Background: a cast robot arm has a round opening at its shoulder, through which the cable harness enters. It has to be closed after the harness is in place, with connectors already on its ends.

Requirements, from the centre of the opening:
- Opening 156 mm across, in a flat round face of 196 mm.
- Six M5 threads on a 172 mm circle, the first on the horizontal line. A 1 mm rubber gasket lies on the face.
- The harness passes through the centre in a split grommet made for a 44 mm hole in 3 mm sheet.
- The harness twists there as the arm swings; the closure carries no other load.
- Keep out spatter and coarse dust. It comes off for inspection with the harness left in place.
- 300 openings a year.

A closed disc could not pass the connectors, so the cover is two equal halves that meet across the middle. One drawing serves both, and 600 a year are cut from flat sheet with no tooling.

The sheet is 3 mm S235, because the grommet's groove asks for that thickness. It is laser cut and painted.

Together the halves make a 188 mm disc with a 44 mm hole. It overlaps the opening by 16 mm all round, with the screws in the middle of that band, and stays inside the 196 mm face. The joint line runs midway between two screws, so each half has three whole holes and lies flat by itself.

Each half stops 0.2 mm short of the middle. The 0.4 mm slit leaves room for paint on the edges; it keeps spatter out, but not the finest dust.

The part in build123d (millimetres):

```python
"""Shoulder cover."""

import math
from functools import cache
from typing import NamedTuple
from build123d import *

PITCH = {3: 0.5, 4: 0.7, 5: 0.8, 6: 1, 8: 1.25, 10: 1.5, 12: 1.75}  # ISO 261, coarse
CLEARANCE = {3: 3.4, 4: 4.5, 5: 5.5, 6: 6.6, 8: 9, 10: 11, 12: 13.5, 16: 18}  # ISO 273, medium; M16 has 0.5 more
COUNTERBORE = {3: 6, 4: 8, 5: 10, 6: 11, 8: 15, 10: 18, 12: 20, 16: 28}
SLIT = 0.4  # the gap between the two halves


class Holes(NamedTuple):
    """A pattern of like holes. The face's normal points out of the metal."""

    face: Plane
    at: list
    d: float
    depth: float
    kind: str = "drilled"  # or "blind", "tapped", "tapped through", "reamed"
    sink: tuple = ()  # counterbore: diameter, depth
    fine: float = 0  # the pitch of a fine thread

    @property
    def pitch(self):
        return self.fine or PITCH[self.d]

    def places(self, height=0):
        return [self.face.location * Pos(u, v, height) for u, v in self.at]

    def heads(self):
        """Where the screw heads bear."""
        return self.places(-self.sink[1] if self.sink else 0)


class Seat(NamedTuple):
    """A stepped bore, widest first, as (diameter, depth); every step has a lead-in."""

    face: Plane
    steps: list


def polar(r, angle, x=0, y=0):
    return x + r * math.cos(math.radians(angle)), y + r * math.sin(math.radians(angle))


def bolt_circle(d, count, start=0):
    return [polar(d / 2, start + 360 * k / count) for k in range(count)]


def under(z, x=0, y=0):
    return Plane((x, y, z), x_dir=(1, 0, 0), z_dir=(0, 0, -1))


def near(y, x=0, z=0):
    """Faces -y; drawn in x and z."""
    return Plane((x, y, z), x_dir=(1, 0, 0), z_dir=(0, -1, 0))


def far(y, x=0, z=0):
    """Faces +y; drawn in x and -z."""
    return Plane((x, y, z), x_dir=(1, 0, 0), z_dir=(0, 1, 0))


def rear(x, y=0, z=0):
    """Faces +x; drawn in y and z."""
    return Plane((x, y, z), x_dir=(0, 1, 0), z_dir=(1, 0, 0))


def flipped(points):
    return [(u, -v) for u, v in points]


def clear(face, at, size, depth, sink=0):
    return Holes(face, at, CLEARANCE[size], depth, sink=(COUNTERBORE[size], sink) if sink else ())


CORD, CORD_GROOVE = 2, (2.7, 1.6)  # O-rings: cord; groove width, depth


def face_seal(bore_d, depth=0):
    """The step of a seat in which an O-ring lies under a flange, squeezed by a fifth."""
    return bore_d + 2 * CORD, depth + CORD_GROOVE[1]


GREASE_THREAD = (10, 1)


def grease_port(face, depth):
    return Holes(face, [(0, 0)], GREASE_THREAD[0], depth, "tapped through", fine=GREASE_THREAD[1])


GROMMET_HOLE = 44
SHEET = 3


class Reducer(NamedTuple):
    """The output face is z = 0 and the input lies toward +z."""

    ratio: float
    output: int
    bore: int
    pilot: int
    flange: tuple  # diameter, from, to
    case: tuple  # from, to
    case_bolts: tuple  # circle, count, first angle, size
    output_bolts: tuple  # circle, count, first angle, size
    pin: tuple  # angle on the output's circle, diameter
    shaft: tuple = ()  # a strain wave's hollow input: diameter, end
    rollers: tuple = ()  # its crossed roller bearing: bore, outside, width

    @property
    def case_at(self):
        return bolt_circle(*self.case_bolts[:3])

    @property
    def output_at(self):
        return bolt_circle(*self.output_bolts[:3])

    @property
    def pin_at(self):
        return [polar(self.output_bolts[0] / 2, self.pin[0])]

    @property
    def output_taps(self):
        size = self.output_bolts[3]
        return Holes(under(0), flipped(self.output_at), size, 2 * size + 3, "tapped through")

    @property
    def bearing(self):
        """Inner and outer diameter and width of the main bearings."""
        return self.rollers or (self.output - 8, self.output + 12, 10)

    @property
    def bearing_heights(self):
        return [self.case[0] + 2] if self.shaft else [self.case[0] + 6, self.case[1] - 12]

    @property
    def input_bearing(self):
        """A strain wave's input runs in two of these, one on each side of its cam."""
        return self.shaft[0], self.shaft[0] + 8, 4

    @property
    def input_heights(self):
        return WAVE_START, self.case[1] - self.input_bearing[2] - 1

    @property
    def o_ring(self):
        """Bore of the O-ring on the pilot, and its height."""
        return self.pilot - 2 * CORD_GROOVE[1], self.flange[2] + 5 if self.flange[2] + 8 < self.case[1] else self.flange[1] - 5


REDUCER_2 = Reducer(161, 160, 38, 186, (221, 28, 50), (8, 76), (204, 16, 11.25, 10), (132, 12, 15, 10), (180, 8))
WAVE_START = 19  # the input shaft of a strain wave begins behind its output flange
CHEEK_FAR = 52
R2_Y = 72
GREASE_ROOM = 5  # in the middle of each reducer seat


class Hub(NamedTuple):
    z: int
    d: int
    face: int  # toward the reducer
    bevel: int  # where the far bevel starts
    back: tuple  # diameter and height of the far face
    opening: int
    unit: Reducer
    output: int  # height of the reducer's output face

    @property
    def web(self):
        return self.output + 18

    @property
    def seat(self):
        steps = [(self.unit.pilot + 3, self.output - self.unit.case[0] + 2 - self.face), (self.unit.output, self.output - self.face), face_seal(self.o_ring, self.output - self.face)]
        return Seat(near(self.face, 0, self.z), [(self.unit.flange[0] + 5, 3)] * (self.z == 0) + steps)

    @property
    def bolts(self):
        return clear(far(self.web, 0, self.z), self.unit.output_at, self.unit.output_bolts[3], self.web - self.output, 2)

    @property
    def pin(self):
        return Holes(near(self.output, 0, self.z), self.unit.pin_at, self.unit.pin[1], 9, "reamed")

    @property
    def grease(self):
        return grease_port(far(self.web, 0, self.z), self.web - self.output - GREASE_ROOM)._replace(at=[(-18, 0), (18, 0)])

    @property
    def grease_room(self):
        return self.unit.output_bolts[0] - 30

    @property
    def o_ring(self):
        return self.grease_room + 6

    @property
    def cover_taps(self):
        return Holes(far(self.back[1], 0, self.z), bolt_circle(self.opening + 16, 6), 5, 10, "tapped through")


SHOULDER_HUB = Hub(0, 251, CHEEK_FAR + 2, 120, (196, 160), 156, REDUCER_2, R2_Y)


def hub_disc(hub, hole):
    with BuildSketch() as disc:
        Circle(hub.opening / 2 + 16)
        Circle(hole / 2, mode=Mode.SUBTRACT)
        with Locations(*hub.cover_taps.at):
            Circle(CLEARANCE[5] / 2, mode=Mode.SUBTRACT)
    return disc.sketch


@cache
def make_hub_cover(hub):
    """One of two halves that close round the harness."""
    with BuildPart() as cover:
        extrude(hub_disc(hub, GROMMET_HOLE), SHEET)
        split(bisect_by=rear(SLIT / 2))
    return cover.part


result = make_hub_cover(SHOULDER_HUB)
```
